A belt pulley on the outside of a robot's wrist drives a mitre gear on the inside. The shaft between them is to be designed; distances are along it from the point where the gear axes cross.

1. Mitre gear: bore 6 mm, with a 2 mm keyway; hub ends at 15, M3 set screw at 12. A second shaft crosses, so stay beyond 5.
2. Two bearings, 6 × 13 × 5, at 15 to 20 and 38 to 43. Their inner rings are pressed on.
3. Pulley: bore 6, 2 mm keyway, 8 wide, M3 set screw at its middle. It must start at 43.6 to line up with its belt.
4. A cover lies at 53.
5. Torque is 0.51 N m at peak, reversing, at up to 5000 rpm. The belt pulls with about 50 N.
6. We make 1,500 robots a year, with one shaft each.

With set screws alone, reversing torque would work the gear loose, so each end has a key for the torque and a set screw only to hold the hub in place. The key carries 0.51 / 0.003 = 170 N, about 53 MPa on the 0.8 × 4 mm that stands in the hub.

The shaft is turned from C45 bar, 44.6 mm long. It is 6.005 mm across where the bearings are pressed on, and 6.000 under the pulley, which slides on. An 8 mm collar, 0.6 thick, lies between outer bearing and pulley and puts the pulley at 43.6.

Each set screw has a milled flat, 2.5 mm from the axis, so its burr doesn't jam the hub. The keyways, 1.2 deep, are opposite. That leaves 4.3 mm of height; as a 4.3 mm round bar it would see 16 × 510 / (π × 4.3³) = 33 MPa in torsion.

The part in FreeCAD (millimetres):

```python
"""Cross shaft."""

import FreeCAD as App
import Part
from FreeCAD import Vector

WIDE_FIT = 0.2
JOURNAL = 0.005
LEAD = 0.3  # lead-in chamfer
PULLEY_W = 8
MITRE_SCREW_Z = 12
SHAFT_D, SHAFT_FLAT = 6, 2.5
SMALL_KEY, SMALL_KEY_L, SMALL_KEYWAY = 2, 6, 1.2  # DIN 6885 A, opposite each flat
PULLEY_Y = 43.6
CARTRIDGE_END = 43


def flat(z):
    """The flat on which a set screw bears."""
    r = (SHAFT_D + WIDE_FIT) / 2
    return Part.makeBox(r - SHAFT_FLAT, 10, 4, Vector(SHAFT_FLAT, -5, z - 2))


def keyway(z):
    run, depth = (SMALL_KEY_L - SMALL_KEY) / 2, SMALL_KEYWAY + WIDE_FIT / 2
    r = SMALL_KEY / 2
    x = -(SHAFT_D + WIDE_FIT) / 2
    low_left, low_right = Vector(x, -r, z - run), Vector(x, r, z - run)
    high_left, high_right = Vector(x, -r, z + run), Vector(x, r, z + run)
    slot = Part.Wire([
        Part.LineSegment(low_right, high_right).toShape(),
        Part.Arc(high_right, Vector(x, 0, z + run + r), high_left).toShape(),
        Part.LineSegment(high_left, low_left).toShape(),
        Part.Arc(low_left, Vector(x, 0, z - run - r), low_right).toShape(),
    ])
    return Part.Face(slot).extrude(Vector(depth, 0, 0))


PULLEY_MID = PULLEY_Y + PULLEY_W / 2
MITRE_KEY_Z = 11


def cross_shaft():
    start, end = 7, PULLEY_Y + PULLEY_W
    journal_r, shaft_r = (SHAFT_D + JOURNAL) / 2, SHAFT_D / 2
    shaft = Part.makeCone(journal_r - LEAD, journal_r, LEAD, Vector(0, 0, start))
    shaft = shaft.multiFuse([
        Part.makeCylinder(journal_r, CARTRIDGE_END - start - LEAD, Vector(0, 0, start + LEAD)),
        Part.makeCylinder(4, PULLEY_Y - CARTRIDGE_END, Vector(0, 0, CARTRIDGE_END)),
        Part.makeCylinder(shaft_r, PULLEY_W - LEAD, Vector(0, 0, PULLEY_Y)),
        Part.makeCone(shaft_r, shaft_r - LEAD, LEAD, Vector(0, 0, end - LEAD)),
    ]).removeSplitter()
    for tool in (flat(MITRE_SCREW_Z), flat(PULLEY_MID), keyway(MITRE_KEY_Z), keyway(PULLEY_MID)):
        shaft = shaft.cut(tool)
    return shaft


result = cross_shaft()
Part.show(result)
```
